- Carries a 23 kg battery in a pickup's engine bay and grips its ledge at y = 33; a bolted block clamps the other.
- Axes: x toward the wing, y across, z down; mm.
- Wing face: x = 390. M8 bolts at (y, z) 50.5, -15; 178.5, -15; 214.5, 62. Washers 18.
- Bracket: top face z = -7, M8 bolt at x 14, y 81.
- Case: x 54 to 314, y 33 to 212, bottom edges R2, ledge tops 10.5 above its base.
- Weld nut, underneath: x 150, y 222, z 0; flange 22.5; its locating pin needs a 10 hole.
- Block slots: 7 wide, turned 45 degrees, near corners at x 117 and 183, y 212.
- Loads: 1,100 N down; 450 N toward -y; 450 N up.
- Room: x -40 to 390, y -15 to 255, z -35 to 95. Limit 1.8 kg.
- Acid, salt water; no pooling.
- 20,000 a year.

One pressing in 2 mm S355 spans bracket and wing at 1.5 kg; 3 mm would weigh 2.25 kg. Electrocoat keeps off acid and salt.

- **Edges:** a lip turns up 13 mm and a wall turns down, growing to 88.5 mm to reach the low wing bolt. The wall swings out round the nut so that its flange lies flat.
- **Wing end:** the floor's underside is 15 mm below the upper bolts: 9 for the washer, 6 for the bend. The bracket land steps up 7.
- **Ledge grip:** two 40 mm tabs are lanced from the floor and hooked at 45 degrees, 5 mm over the ledge. At 225 N each, 11.5 mm from mid-sheet, each sees 2,590/26.7 = 97 MPa where it leaves the floor.
- **Block:** two bevelled lugs, 6.5 mm wide, enter its slots.
- **Drainage:** a sump falls 1.5 degrees to a 12.5 mm hole.

The near ear's bend is the weak spot, at an estimated 309 MPa against a yield of 355, still to be tested.

The model, in build123d:

```python
"""Tray, drawn upside down: +z is down in the vehicle, and the battery stands on the -z face. Up and down below are as drawn."""

from functools import cache
from math import cos, pi, radians, sin, tan
from build123d import *

T = 2
LENGTH = 390
BEND_R = 6  # outside of both end flanges
EDGE_R = 2  # corners of the cut edge
SPARE, FORM_BACK, FORM_LOW, FORM_HIGH = 10, 310, -160, 105  # how far the drawn form runs on past the rim
LIP_Y, LIP_Z, LIP_LEFT_Z, LIP_END = 33, -13, -19, 378
LIP_R, LIP_DRAFT = 6.5, 2
LIP = [(-SPARE, LIP_Y), (44, LIP_Y, 10), (103, 0, 50), (257, 0, 50), (310, LIP_Y, 155), (LENGTH, LIP_Y)]
LIP_EDGE = [(0, LIP_LEFT_Z, EDGE_R), (32, LIP_LEFT_Z, 10), (42, LIP_Z, 5), (LIP_END - 1, LIP_Z), (LIP_END, LIP_Z + 1.5)]
WALL_Y, BAY_Y, JOGGLE, WALL_LEAN, WALL_R, WALL_H = 197, 239, 5.5, 5, 5, 88.5
WALL = [(-SPARE, 168), (121, BAY_Y, 45), (173, BAY_Y, 25), (217, WALL_Y - JOGGLE, 25),
        (278, WALL_Y - JOGGLE, 12), (286, WALL_Y, 12), (LENGTH, WALL_Y)]
WALL_EDGE = [(0, 8, EDGE_R), (112, 30, 200), (178, 38.5, 60), (209, 49, 100), (LENGTH - 3, WALL_H)]
WALL_HOLE, WALL_HOLE_AT = (11.5, 8.5, 4), (243.5, 30)  # an oval
SUMP_AT, SUMP, SUMP_SLOPE, SUMP_BLEND = (162.5, 117.5), (225, 127, 25), 32, 7
SUMP_DEPTH, SUMP_FALL = 5.5, 1.5  # depth at the middle, fall in degrees
LAND_AT, LAND_SIDES = (43, 131), [(0, 45), (58, 25)]  # its inner corner; each side's turn in plan and slope
LAND_DEPTH, LAND_CORNER, LAND_BLEND, LAND_ROOT = 7, 10, 7, 3.5
STEP_Y, STEP_RUN, STEP_DEPTH, STEP_R = 44.5, 4, 11, 5
FIELD_X, FIELD_Y, FIELD_W, FIELD_CORNER = 305, 114, 108, 16
FIELD_H, FIELD_SLOPE, FIELD_BLEND = 4, 36, 7
WINDOW_AT, WINDOW = (347, FIELD_Y), [(25, 38, 8), (15.5, 42.5, 1), (13.5, 46.5, 4.5)]  # its middle; a quarter of its corners
WALL_FIELD = [(LENGTH + SPARE, 19.5), (LENGTH + SPARE, 80), (321, 63, 23.5), (321, 19.5, 23.5)]
WALL_FIELD_H, WALL_FIELD_SLOPE = 3.5, 28
WALL_WINDOW = [(376, 31.5, 8), (373, 66, 7), (330.5, 54, 11.5), (330.5, 31.5, 11.5)]
EAR_Y, EAR_DEPTH, EAR_W, EAR_ROOT, EAR_R, EAR_BLEND = 40, 29, 18, 27, 4, 10
RELIEF_X, RELIEF_Y, RELIEF_Z, RELIEF_R = 383, 189, 14.5, 4
NOTCH_R = 2 * T  # between lip and near ear, rounded against cracks
WEB_DEPTH = 15  # between the ears
FLANGE_Y, FLANGE_R = 226, 5  # free edge of the wall's flange
BOLT_D = 11  # oversize for ISO metric M8 bolts with captive washers of 18
BOLT_INSET, BOLT_Z = 10.5, -15
BOLTS = [(EAR_Y + BOLT_INSET, BOLT_Z),
         (RELIEF_Y - BOLT_INSET, BOLT_Z),  # in the far ear
         (214.5, 62)]  # in the wall's flange
SEAT_Y, CASE_W = 33, 179
LEDGE_H = 10.5
ROOT_R = 1.5 * T  # inside the bends of tabs and lugs
TABS_X, TAB_PITCH, TAB_W = 171.5, 82.5, 40
TAB_HOOK = 45  # from upright; the tip reaches 5 over the ledge
SLOT_W, SLOT_NEAR, SLOT_FAR = 6.5, 10, 39.5
SLOT = [(0, SLOT_NEAR), (SLOT_W, SLOT_NEAR + 3, 8), (SLOT_W, SLOT_FAR, 3), (0, SLOT_FAR, 3)]
BEAD_W, BEAD_H, BEAD_FADE = 16, 0.8, 40  # it fades out so many degrees before the knee
LUG_SPAN, LUG_TURN, LUG_W, LUG_LENGTH = 66, 45, 6.5, 8  # span: over the corners that face the case; length: unrolled
LUG_BEVEL, LUG_LEAD = 3, 4  # across and along: it leads the case in and leaves it 0.4 of play
DIAMOND_L = 11.5
DIAMOND = [(0, -LUG_LENGTH), (LUG_W - LUG_BEVEL, -LUG_LENGTH, 1), (LUG_W, LUG_LEAD - LUG_LENGTH, 1), (LUG_W, 0, 0.9),
           (LUG_W + T, 0, 0.9), (LUG_W + T, -DIAMOND_L, 1), (0, -DIAMOND_L, 1)]  # what is pierced round the lug
NUT_AT = (150, 222)
NUT_HOLE_D = 10  # takes the electrode's locating pin
FLOOR_HOLES = [(14, 81, -LAND_DEPTH, 12.5), (252.5, 120, SUMP_DEPTH, 12.5), (TABS_X, 19.5, 0, 14), (*NUT_AT, 0, NUT_HOLE_D)]
END_PLANE = Plane.YZ.offset(LENGTH)
WALL_PLANE = Plane(Pos(0, WALL_Y) * Rot(X=90 - WALL_LEAN))
TAB_PLACES = [Pos(TABS_X + side * TAB_PITCH / 2, SEAT_Y) for side in (-1, 1)]
LUG_PLACES = {side: Location((NUT_AT[0] + side * LUG_SPAN / 2, SEAT_Y + CASE_W), -side * LUG_TURN)
              * Pos(-side * LUG_W / 2, ROOT_R + T) for side in (-1, 1)}
MID_R, HOOK, TAB_LENGTH = ROOT_R + T / 2, radians(TAB_HOOK), SEAT_Y - SLOT_NEAR
ROOT_GAIN = MID_R * (1 - pi / 2)  # the depth that the root bend gives, less the length that it takes
KNEE = T / 2 + LEDGE_H - ROOT_R / tan(HOOK) + T / 2 * tan(HOOK / 2)
TAB_TIP = TAB_LENGTH + ROOT_GAIN - KNEE
ROOT = [(T / 4, -T / 2), (-MID_R, -T / 2)]
TAB_LINE = ROOT + [(-MID_R, -T / 2 - KNEE), (-MID_R + TAB_TIP * sin(HOOK), -T / 2 - KNEE - TAB_TIP * cos(HOOK))]


def outline(corners):
    """A polygon of corners (u, v) or (u, v, radius)."""
    with BuildSketch(mode=Mode.PRIVATE) as sketch:
        Polygon(*[c[:2] for c in corners], align=None)
        for u, v, r in (c for c in corners if len(c) == 3):
            fillet(sketch.vertices().sort_by_distance((u, v))[0], r)
    return sketch.face()


def quartered(middle, quarter):
    """The corners of a figure that is symmetric both ways about its middle."""
    half = quarter + [(-u, v, r) for u, v, r in reversed(quarter)]
    return [(middle[0] + u, middle[1] + v, r) for u, v, r in half + [(u, -v, r) for u, v, r in reversed(half)]]


def floor_punches():
    """Corners (x, y, radius) of the notched window, the slots on both sides of each tab, and the diamonds."""
    slots = [[(place.position.X + side * (TAB_W / 2 + x), *rest) for x, *rest in SLOT] for place in TAB_PLACES for side in (-1, 1)]
    diamonds = [[(*tuple((place * Pos(side * (x - LUG_W / 2), y)).position)[:2], *r) for x, y, *r in DIAMOND]
                for side, place in LUG_PLACES.items()]
    return [quartered(WINDOW_AT, WINDOW), *slots, *diamonds]


def wall_punches():
    """Corners (x, z, radius) of the wall's window and oval hole."""
    width, height, radius = WALL_HOLE
    return [WALL_WINDOW, quartered(WALL_HOLE_AT, [(width / 2, height / 2, radius)])]


def creases(part, up_to=LENGTH - 0.1):
    """The sharp edges left of x = up_to, without those on the form's left, back, bottom and top."""
    sides = {}
    for face in part.faces():
        for edge in face.edges():
            p = edge @ 0.5
            if min(p.X + SPARE, up_to - p.X, FORM_BACK - p.Y, p.Z - FORM_LOW, FORM_HIGH - p.Z) > 0.01:
                sides.setdefault(edge, []).append(face.normal_at(p))
    return ShapeList(edge for edge, normals in sides.items() if normals[0].get_angle(normals[-1]) > 1)


@cache
def form(wall_field=True):
    """The solid whose skin is the drawn sheet, and the same one thickness smaller. The wall's field is raised last."""
    with BuildPart(mode=Mode.PRIVATE) as land:
        steps = [(0, -STEP_DEPTH), (STEP_Y, -STEP_DEPTH, STEP_R), (STEP_Y + STEP_RUN, -LAND_DEPTH, STEP_R),
                 (FORM_BACK, -LAND_DEPTH), (FORM_BACK, SPARE), (0, SPARE)]
        extrude(Plane.YZ.offset(-SPARE) * outline(steps), LENGTH, (1, 0, 0))
        for turn, slope in LAND_SIDES:
            split(bisect_by=Plane(Pos(LAND_AT) * Rot(Z=turn) * Rot(Y=-slope)))
        fillet(land.edges().sort_by_distance(LAND_AT)[0], LAND_CORNER)
        fillet(creases(land).filter_by(lambda e: e.center().Z < T - LAND_DEPTH and e.center().Y > T), LAND_ROOT)

    back = [(LENGTH, FORM_BACK), (-SPARE, FORM_BACK)]
    with BuildPart(mode=Mode.PRIVATE) as body:
        # Floor, land and lip
        extrude(outline(LIP + back), -FORM_LOW, (0, 0, -1))
        draft(body.faces().filter_by(lambda f: f.normal_at().Y < -0.1), Plane.XY.offset(LIP_Z), LIP_DRAFT)
        add(land.part, mode=Mode.SUBTRACT)
        fillet(body.edges(Select.NEW).group_by(Axis.Z)[-1], LAND_BLEND)
        fillet(creases(body), LIP_R)
        # Wall
        with BuildPart() as wall:
            extrude(outline(WALL + back), FORM_HIGH, (0, 0, 1))
            draft(wall.faces().filter_by(lambda f: f.normal_at().Y < -0.1), Plane.XY, WALL_LEAN)
        fillet(creases(body), WALL_R)
        # Sump
        with BuildPart():
            with BuildSketch(Pos(SUMP_AT)):
                RectangleRounded(*SUMP)
            extrude(amount=2 * SUMP_DEPTH, taper=90 - SUMP_SLOPE)
            split(bisect_by=Plane(Pos(*SUMP_AT, SUMP_DEPTH) * Rot(Y=-SUMP_FALL)), keep=Keep.BOTTOM)
        fillet(creases(body), SUMP_BLEND)
        # Raised fields, which run out into the end flanges
        with BuildPart():
            with BuildSketch(Pos(LENGTH, FIELD_Y)):
                RectangleRounded(2 * (LENGTH - FIELD_X), FIELD_W, FIELD_CORNER)
            extrude(amount=FIELD_H, taper=90 - FIELD_SLOPE)
            if wall_field:
                extrude(WALL_PLANE * outline(WALL_FIELD), WALL_FIELD_H, taper=90 - WALL_FIELD_SLOPE)
            split(bisect_by=END_PLANE, keep=Keep.BOTTOM)
        fillet(creases(body), FIELD_BLEND)
        # Bend of the end flanges
        fillet(creases(body, LENGTH + SPARE), BEND_R)
    return body.part, offset(body.part, -T, mode=Mode.PRIVATE)


@cache
def rim():
    """The room that the sheet's cut edge bounds."""
    end, low = LENGTH + SPARE, -EAR_DEPTH - SPARE
    with BuildPart(mode=Mode.PRIVATE) as room:
        # From the front: the cut edges of wall and lip
        front = Plane.XZ.offset(-EAR_Y)
        extrude(front * outline(WALL_EDGE + [(end, WALL_H), (end, low), (0, low)]), FORM_BACK - SPARE - EAR_Y, (0, 1, 0))
        extrude(front * outline(LIP_EDGE + [(LIP_END, SPARE), (0, SPARE)]), SPARE + EAR_Y, (0, -1, 0))
        fillet(room.edges().filter_by(Axis.Z).sort_by_distance((LIP_END, EAR_Y))[0], NOTCH_R)
        # From the end: two ears and the wall's flange
        ear = [(EAR_Y, -EAR_DEPTH, EAR_R), (EAR_Y + EAR_W, -EAR_DEPTH, EAR_BLEND), (EAR_Y + EAR_ROOT, -WEB_DEPTH, EAR_BLEND)]
        far_ear = [(EAR_Y + RELIEF_Y - y, *rest) for y, *rest in reversed(ear)]
        flange = [(RELIEF_Y, RELIEF_Z), (FLANGE_Y, RELIEF_Z, FLANGE_R), (FLANGE_Y, WALL_H, FLANGE_R), (EAR_Y, WALL_H)]
        with BuildSketch(END_PLANE):
            Rectangle(2 * FORM_BACK, 2 * FORM_HIGH)
            add(outline(ear + far_ear + flange), mode=Mode.SUBTRACT)
        extrude(amount=T + 0.2, both=True, mode=Mode.SUBTRACT)
        # Relief between the two flanges
        with BuildPart(mode=Mode.SUBTRACT) as relief:
            with Locations((RELIEF_X, RELIEF_Y, RELIEF_Z)):
                Box(2 * SPARE, FORM_BACK - RELIEF_Y, RELIEF_Z + SPARE, align=(Align.MIN, Align.MIN, Align.MAX))
            fillet(relief.edges().group_by(Axis.X)[0], RELIEF_R)
    return room.part


def bent_strip(line, width):
    """A strip of the sheet along its middle line."""
    with BuildPart(mode=Mode.PRIVATE) as strip:
        with BuildLine(Plane.YZ) as middle:
            FilletPolyline(line, radius=MID_R)
        with BuildSketch(Plane((0, *line[0]), (1, 0, 0), (0, -1, 0))):
            Rectangle(width, T)
        sweep(path=middle.wire())
    return strip.part


def tongue(width, length):
    """A lanced strip of that length, turned straight down."""
    return bent_strip(ROOT + [(-MID_R, -T / 2 - length - ROOT_GAIN)], width)


def tab():
    knee = Pos(0, 0, -T / 2 - KNEE + MID_R * tan(HOOK / 2)) * Rot(X=TAB_HOOK)
    with BuildPart(mode=Mode.PRIVATE) as hook:
        add(bent_strip(TAB_LINE, TAB_W))
        for radius, mode in ((ROOT_R + T, Mode.ADD), (ROOT_R, Mode.SUBTRACT)):
            with BuildSketch(knee, mode=Mode.PRIVATE) as bead:
                with BuildLine():
                    chord = Line((BEAD_W / 2, -radius), (-BEAD_W / 2, -radius))
                    SagittaArc(chord @ 0, chord @ 1, BEAD_H)
                make_face()
            extrude(bead.sketch, TAB_TIP - MID_R * tan(HOOK / 2), -knee.z_axis.direction, mode=mode)
            revolve(bead.sketch.faces(), -knee.x_axis, TAB_HOOK + BEAD_FADE, mode=mode)
    return hook.part


def lug(side):
    with BuildPart(mode=Mode.PRIVATE) as finger:
        add(tongue(LUG_W, LUG_LENGTH))
        corner = Vector(side * LUG_W / 2, 0, finger.part.bounding_box().min.Z + LUG_LEAD)
        split(bisect_by=Plane(corner, z_dir=(-side * LUG_LEAD, 0, LUG_BEVEL)))
    return finger.part


@cache
def openings():
    """The room that the punches clear in floor and wall."""
    with BuildPart(mode=Mode.PRIVATE) as room:
        with BuildSketch():
            add([*map(outline, floor_punches())])
            for places, size in ((TAB_PLACES, (TAB_W, TAB_LENGTH)), (LUG_PLACES.values(), (LUG_W, LUG_LENGTH))):
                with Locations(*places):
                    Rectangle(*size, align=(Align.CENTER, Align.MAX))
            for x, y, _, d in FLOOR_HOLES:
                with Locations((x, y)):
                    Circle(d / 2)
        with BuildSketch(Plane.XZ.offset(-WALL_Y)):
            add([*map(outline, wall_punches())])
        extrude(amount=SPARE, both=True)
    return room.part


body, core = form()
with BuildPart() as tray:
    # The formed sheet
    add(body)
    add(core, mode=Mode.SUBTRACT)
    add(rim(), mode=Mode.INTERSECT)
    # Windows, slots and holes
    add(openings(), mode=Mode.SUBTRACT)
    with BuildSketch(END_PLANE), Locations(BOLTS):
        Circle(BOLT_D / 2)
    extrude(amount=SPARE, both=True, mode=Mode.SUBTRACT)
    # Tabs and lugs
    add([place * tab() for place in TAB_PLACES])
    add([place * lug(side) for side, place in LUG_PLACES.items()])

result = tray.part
```
